Design the running surface of a steered drive wheel for guided vehicles on concrete floors.

- It lies over, and bonds to, a hard polyurethane layer, 184 mm diameter and 68 mm wide with 1 mm rounded edges, which sits centred on a steel rim of 170 mm diameter and 80 mm width.
- The axle runs 99 mm above the floor.
- Steel supports stand 48 mm each side of the wheel's middle.
- Wheel load 14.7 kN; pull up to 5.8 kN; speed about 1 m/s.
- The wheel is often turned on the spot under full load, and crosses floor joints.
- Floors are dusty and sometimes wet, at 5 to 40 °C.
- Needed: 600 a year, and more as spares.

Grip and toughness at this load call for polyurethane. This layer is a TPU of 93 Shore A, soft enough to hold the floor over a harder base. It is injected over the base while that is warm, and the two fuse.

The axle height sets the diameter, 198 mm, so the running layer is 7 mm deep. At each side it reaches down past the base to the rim, 6 mm wide, and closes the joint between base and steel against dirt and water.

The full 80 mm of the rim is used, which leaves 8 mm to each support. The edges are rounded by 6 mm, because a sharp edge tears when the wheel turns on the spot. That leaves 68 mm flat. If the tyre is squashed by 1 mm, the contact is 28 mm long and the pressure 14,700 / (28 × 68) = 7.7 MPa, to be tested for heat.

The model, in build123d:

```python
"""Tread. Moulded over its base, with which it fuses, and down to the rim on both sides."""

from math import hypot
from build123d import *

WHEEL_R = 99
WHEEL_HALF = 40
TREAD_EDGE = 6
RIM_R = 85
BOND_GROOVES, BOND_W, BOND_DEPTH = (-30, -16, -2, 12, 26), 4, 0.5
BASE_R, BASE_HALF, BASE_EDGE = 92, 34, 1


def chamfered(corners):
    """The points of an outline whose corners are (r, z) or (r, z, chamfer)."""
    points = []
    for before, (r, z, *size), after in zip([corners[-1], *corners], corners, [*corners[1:], corners[0]]):
        for near in (before, after) if size else ():
            share = size[0] / hypot(near[0] - r, near[1] - z)
            points.append((r + share * (near[0] - r), z + share * (near[1] - z)))
        if not size:
            points.append((r, z))
    return points


def section(corners):
    """Half the section of a turned piece."""
    with BuildSketch(Plane.XZ) as sketch:
        Polygon(*chamfered(corners), align=None)
    return sketch.sketch


def band(r0, r1, z0, z1):
    """The section of a plain ring, disc or groove."""
    return section([(r0, z0), (r1, z0), (r1, z1), (r0, z1)])


def rim_grooves(mode):
    for z in BOND_GROOVES:
        revolve(band(RIM_R - BOND_DEPTH, RIM_R, z, z + BOND_W), Axis.Z, mode=mode)


def make_tread_base():
    """Moulded on the primed rim, to which it bonds; the grooves hold it sideways."""
    with BuildPart() as base:
        revolve(band(RIM_R, BASE_R, -BASE_HALF, BASE_HALF), Axis.Z)
        fillet(base.edges().filter_by(GeomType.CIRCLE).group_by(SortBy.RADIUS)[-1], BASE_EDGE)
        rim_grooves(Mode.ADD)
    return base.part


base = make_tread_base()
with BuildPart() as tread:
    revolve(band(RIM_R, WHEEL_R, -WHEEL_HALF, WHEEL_HALF), Axis.Z)
    fillet(tread.edges().filter_by(GeomType.CIRCLE).group_by(SortBy.RADIUS)[-1], TREAD_EDGE)
    add(base, mode=Mode.SUBTRACT)

result = tread.part
```
